A pane of 200 kg hangs on this part and is turned on it by hand, through full circles.

Datum is the front face of the front bush. Two flanged plain bushes of 35 mm bore, each 26 mm long with a 47 mm flange, sit in a steel hub; their outer faces are 89 mm apart. Ahead of them a steel disc, 8 mm thick with a 30.3 mm hole, carries the arm. Its rear face is at 16 mm. The pane's weight acts at 183 mm.

At the back the part is kept in by a washer 46 mm across, with a 10.5 mm centre hole and a 3 mm hole 12 mm off centre. Turning the pane must not undo it. Only the rear is open to a tool.

150 a year, for building sites.

Bending is greatest in the front bush: 1,962 N × 196 mm = 385 N m about its middle. A solid 35 mm shaft sees 92 MPa there. The 30 mm nose sees at most 1,962 N × 167 mm on 2.65 cm³, or 124 MPa. Both are well within S355, which also welds to the disc. It is turned from bright bar.

From the back, the 35 mm journal is 89.3 mm long, so the washer clamps on the shaft and leaves 0.3 mm of end play between the flanges. A collar, 48 mm across and 16 mm long, bears on the front flange and sets the disc's place. The 30 mm nose goes through the disc and stands 5 mm proud for the weld.

The rear end is tapped M10, 26 mm deep. Beside it a 3 mm hole takes a spring pin through the washer, so that the washer turns with the shaft and cannot loosen the screw.

The model, in build123d:

```python
"""Spindle. z points forward along its axis, from the disc's rear face, which is 16 mm ahead of the brief's datum."""

from build123d import *

LEAD_IN = 0.5
BUSHES = {12: (14, 7, 20, 1), 16: (18, 17, 24, 1), 35: (39, 26, 47, 2), 40: (44, 30, 52, 2)}  # bore: H7 seat, length, flange, its thickness
HUB_L = 85
SPINDLE_D = 35
COLLAR_D = 48
COLLAR_L = 16
SPINDLE_NOSE_D = 30
SPINDLE_TAP = 26
SPINDLE_L = HUB_L + 2 * BUSHES[35][3] + 0.3
DISC_T = 8
SPINDLE_PIN_R = 12
X, Y, Z = Vector(1, 0, 0), Vector(0, 1, 0), Vector(0, 0, 1)
UP = (Align.CENTER, Align.CENTER, Align.MIN)


def at(x, y, z, up=Z, across=None):
    """A place whose z axis points along up and whose x axis along across."""
    return Plane((x, y, z), across or (Y if abs(up.X) > 0.9 else X), up).location


def outline(*corners, r=0):
    """A polygon in the open sketch. A corner is (x, y), rounded by r, or (x, y, its own radius)."""
    points = [corner[:2] for corner in corners]
    turning = sum(a[0] * b[1] - b[0] * a[1] for a, b in zip(points, points[1:] + points[:1]))
    face = Face(Wire.make_polygon(points if turning > 0 else points[::-1]))
    for corner in corners:
        if radius := corner[2] if len(corner) > 2 else r:
            face = face.fillet_2d(radius, [face.vertices().sort_by_distance((*corner[:2], 0))[0]])
    add(face)


def bore(start, way, d, depth):
    """A round hole in the open part, from start along way."""
    with Locations(at(*start, way)):
        Cylinder(d / 2, depth, align=UP, mode=Mode.SUBTRACT)


def half_section(*corners):
    """The half section (radius, z) of a round piece."""
    with BuildSketch(Plane.XZ, mode=Mode.PRIVATE) as section:
        outline(*corners)
    return section.sketch


def stepped(outside, inside=(), start=0, lead=LEAD_IN):
    """The half section of a turned piece from its steps (diameter, length), outside and in the bore, with lead-ins at both ends."""

    def flank(steps, inward):
        points, z = [], start
        for d, length in steps:
            points += [(d / 2, z), (d / 2, z + length)]
            z += length
        first, last = points[0][0], points[-1][0]
        head = [(first + inward * lead, start), (first, start + lead)] if first else points[:1]
        tail = [(last, z - lead), (last + inward * lead, z)] if last else points[-1:]
        return head + points[1:-1] + tail

    return half_section(*flank(outside, -1), *flank(inside or [(0, sum(length for _, length in outside))], 1)[::-1])


with BuildPart() as spindle:
    revolve(stepped([(SPINDLE_D - 0.04, SPINDLE_L), (COLLAR_D, COLLAR_L), (SPINDLE_NOSE_D, DISC_T + 5)], start=-SPINDLE_L - COLLAR_L, lead=1), Axis.Z)
    bore((0, 0, -SPINDLE_L - COLLAR_L), Z, 10, SPINDLE_TAP)  # M10
    bore((SPINDLE_PIN_R, 0, -SPINDLE_L - COLLAR_L), Z, 3, 22)

result = spindle.part
```
